Body of a slim linear actuator, 3,000 a year. It holds a gearmotor, takes the screw's thrust and sheds about 1 W. Actuators lie side by side, 18 mm between axes.

Motor axis = z; rear pin at z = 0. The gearmotor is 15 mm across, from z = 6.8 to 30.8, with a 6.975 mm pilot 1 mm long in front. Its leads come out on the +y side up to z = 10.6, 8.2 mm wide, and those of a strain gauge in the rear cap leave by the same way.

A thrust bearing, 12 mm outside with balls on a 9 mm circle, seats at z = 32 and pushes rearward with up to 1,340 N. The rear cap joins at z = 6.3 with a 15.05 mm rim, the front housing at 32.5. Four M1.6 tie screws pass at (±5.4,7.2) and (±6.2,-6.5).

Both neighbours share this half outline (x, y, radius): (7.4,-8.2,1.6), (8.3,-1.5,4), (8.3,2,3), (6.8,4.7,3.2), (6.8,8.7,1.2). A driver board lies on top at y = 8.75.

Eighteen millimetres between axes leaves little round a 15 mm motor, so the walls are thin and the metal strong: 7075, milled, with the neighbours' outline carried through.

The 15.1 mm bore gives the motor 0.05 mm all round for adhesive; a 7 mm hole takes the pilot and does the centring. The side wall is 0.75 mm. Seven grooves on each side, 1 mm wide and 0.3 mm deep, add cooling surface and leave 0.45 mm. The tie screws pass in the corners through 1.7 mm holes, with about 0.6 mm of metal to the bore.

The front wall takes the thrust. It is 1.7 mm thick, and 1.2 mm under the bearing, whose seat is sunk 0.5 mm to centre it. Taken as a cantilever from the bearing's edge, 35.5 N/mm × 1.5 mm gives 6 × 53/1.2² ≈ 220 MPa at 1,340 N, which 7075 bears.

A notch, 8.2 mm wide and ending at z = 10.6, lets the leads out on the board's side.

The part in build123d (millimetres):

```python
"""Motor housing."""

import math
from build123d import *

LEAD_IN = 0.3
CASE_HALF, CASE_TOP = 8.3, 8.7
CASE_SIDE = [(7.4, -8.2, 1.6), (CASE_HALF, -1.5, 4), (CASE_HALF, 2, 3), (6.8, 4.7, 3.2), (6.8, CASE_TOP, 1.2)]
CASE_SECTION = CASE_SIDE + [(-x, y, r) for x, y, r in CASE_SIDE[::-1]]
CASE_SCREWS = [(s * x, y) for x, y in ((5.4, 7.2), (6.2, -6.5)) for s in (1, -1)]
CELL_Z = (3.8, 6.3)
MOTOR_D = 15
LEAD_FLAT = (4.2, 10.6)
REDUCER_END = 30.8
REDUCER_PILOT = 7
CASE_END = 32.5
MOTOR_BORE, NOTCH_W = MOTOR_D + 0.1, 8.2  # the pilot centres the gearmotor, and adhesive fills the gap round it
RIB_Z, RIB_W, RIB_DEPTH = [14 + 2 * k for k in range(7)], 1, 0.3
THRUST = (6, 12, 4.5)
THRUST_Z = 32


def turned(point, about, degrees):
    c, s, a, b = math.cos(math.radians(degrees)), math.sin(math.radians(degrees)), point[0] - about[0], point[1] - about[1]
    return about[0] + a * c - b * s, about[1] + a * s + b * c


def heading(a, b):
    return math.degrees(math.atan2(b[1] - a[1], b[0] - a[0]))


def step(point, degrees, length):
    return turned((point[0] + length, point[1]), point, degrees)


def corners(points):
    """Each corner of an outline, anticlockwise: place, radius, the heading into it and the turn that it makes."""
    if sum(a[0] * b[1] - b[0] * a[1] for a, b in zip(points, [*points[1:], points[0]])) < 0:
        points = points[::-1]
    for a, p, b in zip([points[-1], *points[:-1]], points, [*points[1:], points[0]]):
        yield p[:2], (p[2] if len(p) > 2 else 0), heading(a, p), (heading(p, b) - heading(a, p) + 180) % 360 - 180


def joined(runs, plane):
    """A sketch from corners (one point) and arcs (three points), with straight lines between them."""
    runs, edges = [[plane.from_local_coords(p) for p in run] for run in runs], []
    for run, after in zip(runs, [*runs[1:], runs[0]]):
        if len(run) == 3:
            edges.append(Edge.make_three_point_arc(*run))
        if (run[-1] - after[0]).length > 1e-6:
            edges.append(Edge.make_line(run[-1], after[0]))
    return Face(Wire(edges))


def sketch(points, plane=Plane.XY):
    """A polygon; a third number rounds that corner."""
    runs = []
    for p, r, way, turn in corners(points):
        half = math.radians(abs(turn) / 2)
        crown = step(p, way + turn / 2 + math.copysign(90, turn), r / math.cos(half) - r)
        runs.append([step(p, way, -r * math.tan(half)), crown, step(p, way + turn, r * math.tan(half))] if r else [p])
    return joined(runs, plane)


def oblong(a0, a1, b0, b1, r=0):
    return [(a0, b0, r), (a1, b0, r), (a1, b1, r), (a0, b1, r)]


def side(x=0):
    """Sketch plane in y and z; it extrudes toward +x."""
    return Plane.YZ.offset(x)


def level(z=0):
    return Plane.XY.offset(z)


Z = Vector(0, 0, 1)
CUT = Mode.SUBTRACT


def rod(d, start, way, length, end_d=None):
    plane = Plane(Vector(start), z_dir=way)
    return Solid.make_cylinder(d / 2, length, plane) if end_d is None else Solid.make_cone(d / 2, end_d / 2, length, plane)


def drill(d, start, way, depth, sink=0):
    """A hole in the part being built; sink is the diameter of a 90 degree countersink."""
    add(rod(d, start, way, depth), mode=CUT)
    if sink:
        add(rod(sink, start, way, (sink - d) / 2, d), mode=CUT)


z0 = CELL_Z[1]
with BuildPart() as housing:
    extrude(sketch(CASE_SECTION, level(z0)), CASE_END - z0)
    extrude(sketch(oblong(-NOTCH_W / 2, NOTCH_W / 2, 0, 12), level(z0)), LEAD_FLAT[1] - z0, mode=CUT)  # leads of motor and gauge
    for z in RIB_Z:  # cooling ribs
        for x in (-CASE_HALF, CASE_HALF - RIB_DEPTH):
            extrude(sketch(oblong(-10, 12, z, z + RIB_W), side(x)), RIB_DEPTH, mode=CUT)
    drill(MOTOR_BORE, (0, 0, z0), Z, REDUCER_END - z0, sink=MOTOR_BORE + LEAD_IN)
    drill(REDUCER_PILOT, (0, 0, z0), Z, 30)
    drill(THRUST[1], (0, 0, THRUST_Z), Z, 1)
    for at in CASE_SCREWS:
        drill(1.7, (*at, z0), Z, 30)

result = housing.part
```
